Turning body between a robot's base and its arm. Datum: underside on vertical axis 1; x forward, y left, z up, mm.
- Base reducer: 214 spigot; M8 on a 232 circle, 22.5° pitch, two left out about 135°.
- Its 189 gear: z 18–32. Motor 120 out at 135°, face z 63, flange turned 45°; its 57 pinion z 14–36.
- Pipe seal: 80 x 8, from z 36.
- Axis 2: x 75, z 220. Reducer: 190 disc at y −52, twelve M10 on a 144 circle (0°, ±21° each quarter). Motor face y −26.
- Motors: pilot 110, M8 on 145.
- Stop pins, 25 mm: downward at (−164, 0), 17.9 kN; rightward, 140 from axis 2 at 266°, 26.2 kN.
- Arm, inner face y −114, swings −100° to +160°; peak 3,670 N m.
- Cable clamps, M6 33 apart: (−96, −27, 171) upward; (−10, −26, 299) leftward.
- Also carries hood, chafe strip and eyebolt.

This body only turns about the vertical, so its weight costs no holding torque. Grey iron is cheap, stiff and good under pressed pins. I cast it in sand on its side, because the shoulder barrel opens left and right and draws that way. A core forms the gear room underneath.

Milling opens that room to 198 mm across and 36 deep, 4.5 mm clear of the gear. The axis 2 reducer and motor sit back to back on one 26 mm wall, and the reducer's screws go in from the motor's side before the motor covers them.

The downward stop pin gets a seat 40 mm deep in a boss 84 wide, so 17.9 kN spreads into the motor's pad. The other pin sits 43 mm deep, with a rib under its boss. A scallop in the deck's right edge lets the arm swing fully back. One clamp's threads sit in a cast boss, the other's and the hood's in the barrel's own walls, and all machining is done from four sides and in a jig.

The part in build123d (millimetres):

```python
"""Turret. Here z counts from the floor under the robot, so the underside, the brief's z 0, is at z 205; x and y are the brief's."""

import math
from collections import namedtuple
from functools import cache
from build123d import *

SHOULDER_X, SHOULDER_Z = 75, 425
STOCK = 3  # on cast faces that are machined
LEAD_IN = 0.5
MILLED_PLAY = 0.02  # a seat over 100 is beyond the boring head, so it is finish-milled to the middle of H7 and gauged
DRAFT, SHUT_OFF = (math.tan(math.radians(angle)) for angle in (1.5, 4))  # of a pattern, and where a mould's halves shut on each other
PITCH = {3: 0.5, 4: 0.7, 5: 0.8, 6: 1, 8: 1.25, 10: 1.5, 12: 1.75}
TAP_DRILL = {3: 2.5, 4: 3.3, 5: 4.2, 6: 5, 8: 6.8, 10: 8.5, 12: 10.2}
CLEAR = {3: 3.4, 4: 4.5, 5: 5.5, 6: 6.6, 8: 9, 10: 11, 12: 13.5, 16: 18}
COUNTERBORE = {3: 6.5, 4: 8, 5: 10, 6: 11, 8: 14.5, 10: 17.5}
CENTRE = ((0, 0),)


def top(z, x=0, y=0):
    """Looks up; sketched in (x, y)."""
    return Plane((x, y, z), (1, 0, 0), (0, 0, 1))


def under(z, x=0, y=0):
    """Looks down; sketched in (x, -y)."""
    return Plane((x, y, z), (1, 0, 0), (0, 0, -1))


def right(y, x=0, z=0):
    """Looks toward -y; sketched in (x, z)."""
    return Plane((x, y, z), (1, 0, 0), (0, -1, 0))


def left(y, x=0, z=0):
    """Looks toward +y; sketched in (x, -z)."""
    return Plane((x, y, z), (1, 0, 0), (0, 1, 0))


def front(x, y=0, z=0):
    """Looks toward +x; sketched in (y, z)."""
    return Plane((x, y, z), (0, 1, 0), (1, 0, 0))


def radial(radius, angle, y, about=(0, 0)):
    """Looks away from an axis along y; about is (x, z)."""
    (x, z), (dx, dz) = polar(radius, angle, about), polar(1, angle)
    return Plane((x, y, z), (0, 1, 0), (dx, 0, dz))


def flipped(points):
    """The same points, as the opposite plane sketches them."""
    return [(p[0], -p[1], *p[2:]) for p in reversed(points)]


def polar(radius, angle, about=(0, 0)):
    return about[0] + radius * math.cos(math.radians(angle)), about[1] + radius * math.sin(math.radians(angle))


def circle_of(diameter, count, start=0, about=(0, 0)):
    return [polar(diameter / 2, start + 360 * k / count, about) for k in range(count)]


def shifted(points, by):
    return [(x + by[0], y + by[1]) for x, y in points]


def grid(xs, ys):
    return [(x, y) for x in xs for y in ys]


def spans(circles):
    """The straight runs of a belt laid anticlockwise round circles (x, y, r); r < 0 is a hollow."""
    runs = []
    for (x0, y0, r0), (x1, y1, r1) in zip(circles, [*circles[1:], circles[0]]):
        out = math.degrees(math.atan2(y1 - y0, x1 - x0) - math.acos((r0 - r1) / math.hypot(x1 - x0, y1 - y0)))
        runs.append((polar(r0, out, (x0, y0)), polar(r1, out, (x1, y1))))
    return runs


def belt(circles, inset=0):
    """The face inside that belt."""
    runs, edges = spans([(x, y, r - inset) for x, y, r in circles]), []
    for (a, b), (c, _) in zip(runs, [*runs[1:], runs[0]]):
        edges += [Edge.make_line(a, b), Edge.make_tangent_arc(b, Vector(b) - Vector(a), c)]
    return Face(Wire(edges))


def rounded(corners):
    """The belt circles of an anticlockwise polygon with corners (x, y, radius)."""
    circles = []
    for k, (x, y, r) in enumerate(corners):
        a, b = ((Vector(*corners[i % len(corners)][:2]) - Vector(x, y)).normalized() for i in (k - 1, k + 1))
        centre = Vector(x, y) + (a + b) * (r / abs(b.cross(a).Z))
        circles.append((centre.X, centre.Y, math.copysign(r, b.cross(a).Z)))
    return circles


def oblong(x0, x1, y0, y1, r):
    return rounded([(x0, y0, r), (x1, y0, r), (x1, y1, r), (x0, y1, r)])


def lofted(sections, ruled=False):
    return Solid.make_loft([s.outer_wire() for s in sections], ruled)


def drafted(plane, circles, *heights):
    """A prism through those heights that is widest on the plane."""
    return lofted([plane.offset(h) * belt(circles, abs(h) * DRAFT) for h in heights], ruled=True)


def turned(plane, profile):
    """A body of revolution about the plane's normal, from (diameter, height) corners."""
    section = Face(Wire.make_polygon([plane.from_local_coords((0, d / 2, h)) for d, h in profile]))
    return Solid.revolve(section, 360, Axis(plane.origin, plane.z_dir))


def plug(plane, *steps):
    """A solid body of revolution through (diameter, height) steps."""
    return turned(plane, [(0, steps[0][1]), *steps, (0, steps[-1][1])])


Cut = namedtuple("Cut", "kind size start end at blend", defaults=(0,))


def faced(circles, level=0, stock=STOCK + 3):
    return Cut("face", circles, level + stock, level, CENTRE)


def pocket(circles, depth, start=0, blend=0):
    """blend: radius between floor and wall."""
    return Cut("pocket", circles, start, start - depth, CENTRE, blend)


def zero_mark(inner, outer, angle, about=(0, 0), start=0):
    """A radial notch, 2 wide and deep. Each axis has a pair that takes one blade at its zero; that fixes the motor's turn, and the encoder the rest"""
    return pocket([(*polar(r, angle, about), 1) for r in (inner, outer)], 2, start)


def recess(d, depth, at=CENTRE, start=0):
    return Cut("recess", d, start, start - depth, at)


def seat(d, depth, at=CENTRE, start=0):
    """A locating bore with a lead-in."""
    return Cut("seat", d + MILLED_PLAY * (d > 100), start, start - depth, at)


def drilled(d, depth, at=CENTRE, start=0):
    return Cut("drill", d, start, start - depth, at)


def sunk(d, depth, at=CENTRE, start=0):
    """A counterbore or spot face."""
    return Cut("sink", d, start, start - depth, at)


def tapped(m, depth, at=CENTRE, start=0):
    return Cut("tap", m, start, start - depth, at)


def port(m, depth, at=CENTRE, start=0):
    """A hole of that depth, tapped at its mouth."""
    return Cut("port", m, start, start - depth, at)


def thread_end(cut):
    return cut.start - 1.5 * cut.size if cut.kind == "port" else cut.end


def pilot(cut):
    """Diameter and bottom of the hole that is drilled for a cut."""
    if cut.kind in ("tap", "port"):
        return TAP_DRILL[cut.size], cut.end - 3 * PITCH[cut.size] * (cut.kind == "tap")
    return (cut.size - 0.2, cut.end - 1.5) if cut.kind == "ream" else (cut.size, cut.end)


def cutter(cut):
    """What one cut takes away."""
    if cut.kind in ("face", "pocket", "slot"):
        room = Solid.extrude(top(cut.end) * belt(cut.size), (0, 0, cut.start - cut.end))
        return room.fillet(cut.blend, room.edges().group_by(Axis.Z)[0]) if cut.blend else room
    if cut.kind == "trench":
        return turned(Plane.XY, [*((d, cut.start) for d in cut.size), *((d, cut.end) for d in cut.size[::-1])])
    profile = [(0, cut.start), (cut.size, cut.start), (cut.size, thread_end(cut)), (0, cut.end)]
    if cut.kind == "seat":
        profile[1:2] = [(cut.size + 2 * LEAD_IN, cut.start), (cut.size, cut.start - LEAD_IN)]
    if cut.kind in ("drill", "tap", "port", "ream"):
        d, bottom = pilot(cut)
        profile[3:] = [(d, thread_end(cut)), (d, bottom)] * (cut.kind != "drill") + [(0, bottom - d / 2 * math.tan(math.radians(20)))]
    return turned(Plane.XY, profile)


def machine(sides):
    """Takes a table of cuts out of the part that is being built."""
    for plane, cuts in sides.values():
        add([cutter(cut).move(plane.location * Pos(x, y)) for cut in cuts for x, y in cut.at], mode=Mode.SUBTRACT)


Clamp = namedtuple("Clamp", "bore length width height pitch")  # DIN 3015-1
CLAMP = Clamp(25, 50, 30, 36, 33)


def clamp_holes(x=0, y=0, turn=0):
    return circle_of(CLAMP.pitch, 2, turn - 90, (x, y))


Motor = namedtuple("Motor", "side pilot circle screw flange stator brake length shaft reach socket")
BIG_MOTOR = Motor(130, 110, 145, 8, 12, 135, 192, 228, 24, 50, (30, 64))
PILOT_DEPTH = 5


def motor_holes(motor, about=(0, 0), turn=0):
    return circle_of(motor.circle, 4, 45 + turn, about)


Reducer = namedtuple("Reducer", "carrier disc race body spigot flange thick ring_circle ring_screw carrier_circle carrier_screw crank_circle crank sun bore o_ring")
J1_REDUCER = Reducer(200, 9, 12, 250, 214, 272, 19, 232, 8, 150, 10, 132, 18, 80, 80.1, 217)
J2_REDUCER = Reducer(190, 12, 12, 204, 204, 238, 14, 221, 8, 144, 10, 104, 20, 20, 40.1, 205)
SPIGOT = 6


def reducer_length(r):
    return 40 + 2 * r.disc


def ring_face(r):
    """Height of the pin ring's mounting face."""
    return reducer_length(r) - (0 if r is J1_REDUCER else 4)


def ring_holes(r):
    holes = circle_of(r.ring_circle, 16, 11.25)
    return holes[1:-1] if r is J1_REDUCER else holes  # on J1, two give way to the motor pinion


def carrier_holes(r):
    if r is J1_REDUCER:
        return [polar(r.carrier_circle / 2, post + step) for post in (60, 180, 300) for step in (-27, -9, 9, 27)]
    return [polar(r.carrier_circle / 2, side + step) for side in (0, 90, 180, 270) for step in (-21, 0, 21)]


MOTOR_WALL = 26  # between a carrier and its motor
CENTRE_GEAR_BORE = 76
Gear = namedtuple("Gear", "module teeth width bore")
J1_PINION, CENTRE_GEAR = Gear(1.5, 36, 22, 24), Gear(1.5, 124, 14, CENTRE_GEAR_BORE)


def centres(a, b):
    return a.module * (a.teeth + b.teeth) / 2


STOP_PIN_D = 25
STOP_PIN_LENGTH = 70
STOP_TIP_Y = -111
J1_PIN_LENGTH = 78
J1_STOP_RADIUS, J1_STOP_OUT = 164, 38
J1_BOSS_X, J1_BOSS_HALF = (-188, -120), 42  # round the pin's seat, under the J1 motor's pad
J2_STOP = (140, 266)
BASE_TOP = 150
CARRIER_Z = BASE_TOP - 3
PIPE_SEAL = (60, 80, 8)
TURRET_BOTTOM, TURRET_DECK, TURRET_DISC = CARRIER_Z + ring_face(J1_REDUCER), 254, 280
J1_MOTOR_ANGLE, J1_MOTOR_Z = 135, 268
J1_MOTOR_AT = polar(centres(J1_PINION, CENTRE_GEAR), J1_MOTOR_ANGLE)
J2_FACE, J2_MOTOR_Y = -84, -26
J2_CARRIER_Y, TURRET_PARTING = J2_MOTOR_Y - MOTOR_WALL, J2_MOTOR_Y + STOCK
SCALLOP_Y = -110
GEAR_ROOM = 36  # depth, under the deck
BARREL = [(SHOULDER_X, SHOULDER_Z, 143), (158, 338, 38)]  # round about J2, with a chin
TURRET_CLAMP_AT, TURRET_CLAMP_Z, TURRET_CLAMP_TURN = (-96, -27), 376, 35
AXIS_CLAMP_AT = (-10, 504)  # x, z; it holds the harness upright over J1, so that the twist spreads along 430 mm
J2_STOP_AT = polar(*J2_STOP, (SHOULDER_X, SHOULDER_Z))
CROWN_EYE_AT, CROWN_EYE_Z = (SHOULDER_X - 4, -48), 565  # M12, for an eyebolt when the hood is off
CROWN_PAD_Z, CROWN_PAD_HOLES = 560, grid((29, 48), (CROWN_EYE_AT[1],))  # for the bracket of a user's lines
J2_INLET = radial(142.4, 122, -43, (SHOULDER_X, SHOULDER_Z))  # grease goes in beside the motor's shaft, and out through the lower arm
GUARD_X, GUARD_Y, GUARD_Z = 4, -134, 219
GUARD_HOLES = grid((-20, 24), (0,))
J1_PLUGS = [(-56, -12), (36, 50)]  # a vent for the first fill, and the grease inlet; the outlet is in the base, under the reducer


@cache
def turret_body():
    split, r = right(TURRET_PARTING), TURRET_DISC / 2
    disc = [(0, 0, r), (21 - r, TURRET_PARTING, 22), (0, 0, r), (r - 21, TURRET_PARTING, 22)]
    pad = rounded([(-186, TURRET_PARTING, 20), (-184, -36, 10), (-160, -48, 10), (-100, -62, 10), (-20, -62, 10), (12, TURRET_PARTING, 10), (6, 104, 20), (-66, 176, 20), (-104, 174, 20), (-176, 104, 20)])
    with BuildPart() as body:
        add(lofted([top(z) * belt(disc, inset) for z, inset in ((190, 0), (TURRET_DECK - 12, 0), (TURRET_DECK - 4, 4), (TURRET_DECK + 3, 16))], ruled=True))
        add(drafted(split, oblong(-200, 200, TURRET_BOTTOM - 5.9, TURRET_DECK, 8), -180, 0, 180), mode=Mode.INTERSECT)
        # pad of the J1 motor, with the pinion's well and the stop pin's boss under it, and the cable clamp's boss on it
        add(Solid.extrude(top(180) * belt(pad), (0, 0, 110)) & drafted(split, oblong(-220, 60, 234, J1_MOTOR_Z + 8, 8), -210, 0, 210))
        add(lofted([right(y) * belt(oblong(x0, -44, z, 250, 9)) for y, x0, z in ((TURRET_PARTING, -130, 199.5), (104, -122, 202.8), (124, -100, 203.4))], ruled=True))
        add(drafted(split, oblong(*J1_BOSS_X, TURRET_BOTTOM - 5, 247, 6), TURRET_PARTING - J1_BOSS_HALF, 0, TURRET_PARTING + J1_BOSS_HALF))
        add(drafted(split, oblong(TURRET_CLAMP_AT[0] - 16, TURRET_CLAMP_AT[0] + 16, 260, TURRET_CLAMP_Z + STOCK + 1, 4), -23, 0, 33))
        # the neck flows from the disc into the shoulder barrel
        neck = rounded([(-40, 236, 26), (138, 236, 26), (142, 272, 26), (200, 318, 26), (150, 400, 26), (-40, 400, 26), (-12, 290, 26)])
        add(lofted([right(y) * belt(neck, inset) for y, inset in ((84, 22), (50, 6), (TURRET_PARTING, 0), (J2_FACE + 14, 3), (J2_FACE + 2, 12))], ruled=True))
        add(lofted([right(y) * belt(BARREL, inset) for y, inset in ((100, 8), (48, 3), (TURRET_PARTING, 0), (J2_FACE + 10, 1.5), (J2_FACE + 3, 4), (J2_FACE - STOCK, 11))], ruled=True))
        add(drafted(split, oblong(20, 60, 535, CROWN_PAD_Z + 2, 4), 0, 35))
        # a scallop in the deck lets the lower arm swing back until its buffer is flat
        scallop = rounded([(-130, 190, 4), (-66, 190, 2), (-64, 208, 3), (-14, 233, 30), (48, 234, 30), (78, 262, 4), (-130, 262, 4)])
        add(lofted([right(y) * belt(scallop, inset) for y, inset in ((SCALLOP_Y, 0.8), (-r - 4, 0))]), mode=Mode.SUBTRACT)
        # boss of the J2 stop, and the rib under it
        add(plug(right(J2_FACE, *J2_STOP_AT), (54, -14), (46, STOCK - 0.5)))
        add(drafted(right(J2_FACE + 14), [(J2_STOP_AT[0] - 2, TURRET_DECK - 1, 11.5), (J2_STOP_AT[0] - 7, TURRET_DECK - 12, 13)], 0, 36))
        add(plug(right(J2_CARRIER_Y, SHOULDER_X, SHOULDER_Z), (182, STOCK), (198, 10), (202, 40)), mode=Mode.SUBTRACT)
        # the bowl round the J2 motor is open to the back, and its rim falls to the left
        add(lofted([right(y) * belt([(SHOULDER_X, SHOULDER_Z, 124), (148, 344, 26)], inset) for y, inset in ((TURRET_PARTING, 0), (110, -3))]), mode=Mode.SUBTRACT)
        add(lofted([right(y) * belt(oblong(-71, 50, J1_MOTOR_Z + 9, 600, 10), inset) for y, inset in ((TURRET_PARTING, 0), (110, -3))]), mode=Mode.SUBTRACT)
        extrude(front(30) * Face(Wire.make_polygon([(TURRET_PARTING, 600), (TURRET_PARTING, 446), (22, 362), (78, 322), (120, 310), (120, 600)])), 220, dir=(1, 0, 0), mode=Mode.SUBTRACT)
    return body.part


@cache
def turret_core():
    """The gear room and its print."""
    room = plug(top(TURRET_BOTTOM), (190, -20), (190, GEAR_ROOM - 8), (180, GEAR_ROOM - STOCK), (62, GEAR_ROOM - STOCK), (56, GEAR_ROOM), (54, GEAR_ROOM + 8))
    return room + (drafted(right(TURRET_PARTING), oblong(-100, 100, 150, TURRET_BOTTOM + 8, 5), -120, 0, 76) - turret_body())


TURRET_CUTS = {
    "underside": (under(TURRET_BOTTOM), [
        faced(oblong(-215, 175, -175, 175, 30), stock=9),
        seat(J1_REDUCER.spigot, SPIGOT),
        recess(198, GEAR_ROOM - SPIGOT, start=-SPIGOT),
        seat(PIPE_SEAL[1], PIPE_SEAL[2], start=-GEAR_ROOM),
        recess(64, 40, start=-GEAR_ROOM - PIPE_SEAL[2]),
        tapped(8, 18, [polar(math.hypot(*p), math.degrees(math.atan2(p[1], p[0])) - J1_MOTOR_ANGLE) for p in ring_holes(J1_REDUCER)]),
        tapped(8, 38, flipped(J1_PLUGS), -GEAR_ROOM),
        seat(STOP_PIN_D, J1_PIN_LENGTH - J1_STOP_OUT, [(-J1_STOP_RADIUS, 0)]),
        zero_mark(132, 141, 0)]),
    "top": (top(J1_MOTOR_Z), [
        pocket(rounded([(-200, 1, 11), (-30, 1, 11), (18, 50, 11), (18, 200, 11), (-200, 200, 11)]), 10, 10),
        seat(BIG_MOTOR.pilot, PILOT_DEPTH + 1, [J1_MOTOR_AT]),
        recess(61, 48, [J1_MOTOR_AT], -PILOT_DEPTH - 1),
        tapped(8, 16, motor_holes(BIG_MOTOR, J1_MOTOR_AT, 45)),
        sunk(32, 5, [CROWN_EYE_AT], CROWN_EYE_Z + 5 - J1_MOTOR_Z),
        tapped(12, 22, [CROWN_EYE_AT], CROWN_EYE_Z - J1_MOTOR_Z),
        sunk(10, 8, CROWN_PAD_HOLES, CROWN_PAD_Z + 8 - J1_MOTOR_Z),
        tapped(5, 10, CROWN_PAD_HOLES, CROWN_PAD_Z - J1_MOTOR_Z),
        tapped(6, 16, clamp_holes(*TURRET_CLAMP_AT, TURRET_CLAMP_TURN), TURRET_CLAMP_Z - J1_MOTOR_Z)]),
    "right": (right(J2_FACE, SHOULDER_X, SHOULDER_Z), [
        recess(J2_REDUCER.flange + 6, 5, start=5),
        recess(J2_REDUCER.body + 4, J2_CARRIER_Y - J2_FACE - 4),
        seat(J2_REDUCER.carrier, 4, start=J2_FACE - J2_CARRIER_Y + 4),
        sunk(34, STOCK + 1, [polar(*J2_STOP)], STOCK + 1),
        seat(STOP_PIN_D, STOP_TIP_Y + STOP_PIN_LENGTH - J2_FACE, [polar(*J2_STOP)]),
        zero_mark(123, 134, 0, start=STOCK),
        pocket([(TURRET_CLAMP_AT[0] - SHOULDER_X + x, TURRET_CLAMP_Z - SHOULDER_Z + 11, 11) for x in (-18, 18)], 60, J2_FACE - TURRET_CLAMP_AT[1] + 31),
        pocket(oblong(-130, -20, -232, -172, 11), 8, J2_FACE - GUARD_Y + 8),
        tapped(5, 9, shifted(GUARD_HOLES, (GUARD_X - SHOULDER_X, GUARD_Z - SHOULDER_Z)), J2_FACE - GUARD_Y)]),
    "left": (left(J2_MOTOR_Y, SHOULDER_X, SHOULDER_Z), [
        recess(206, 6, start=6),
        pocket([(AXIS_CLAMP_AT[0] - SHOULDER_X + x, SHOULDER_Z - AXIS_CLAMP_AT[1] + y, r) for x, y, r in oblong(-30, 30, -20, 20, 11)], 6, 6),
        tapped(6, 16, clamp_holes(AXIS_CLAMP_AT[0] - SHOULDER_X, SHOULDER_Z - AXIS_CLAMP_AT[1], 90)),
        seat(BIG_MOTOR.pilot, PILOT_DEPTH + 1),
        recess(46, MOTOR_WALL - PILOT_DEPTH, start=-PILOT_DEPTH - 1),
        drilled(CLEAR[10], MOTOR_WALL + 1, carrier_holes(J2_REDUCER)),
        sunk(COUNTERBORE[10], 11, carrier_holes(J2_REDUCER)),
        tapped(8, 16, motor_holes(BIG_MOTOR))]),
}
TURRET_PORTS = {"J2 inlet": (J2_INLET, [port(12, 122, start=1)])}
HOOD_ROWS = [(-82, 148.3, 43), (100, 144, 39), (142, 139, 36.5), (176, 129, 33), (199, 115, 24), (212, 98, 11)]  # y, radius about J2, radius of the corners
HOOD_SCREWS = [(81, 0, -64), (68, 0, -64), (-5, 0, -32), (-17.4, -22, -2)]  # angle about J2, distance along the tangent, y


def hood_screw_plane(angle, along, y):
    """Where a screw's head bears on the hood."""
    (y0, r0, _), (y1, r1, _) = HOOD_ROWS[:2]
    x, z = polar(along, angle + 90, polar(r0 + (r1 - r0) * (y - y0) / (y1 - y0), angle, (SHOULDER_X, SHOULDER_Z)))
    return Plane((x, y, z), z_dir=(polar(1, angle)[0], (r0 - r1) / (y1 - y0), polar(1, angle)[1]))


def hood_gap(y):
    """From under that head to the turret."""
    return hood_screw_plane(0, 0, y).origin.X - SHOULDER_X - BARREL[0][2] + max(0.029 * (TURRET_PARTING - y), 0.042 * (y - TURRET_PARTING))


HOOD_TAPS = {f"hood {k}": (hood_screw_plane(*s).offset(0.5 - hood_gap(s[2])), [tapped(5, 10)]) for k, s in enumerate(HOOD_SCREWS)}
body = turret_body()
core = turret_core()
sides = TURRET_CUTS | TURRET_PORTS | HOOD_TAPS

with BuildPart() as piece:
    add(body)
    add(core, mode=Mode.SUBTRACT)
    machine(sides)

result = piece.part
```
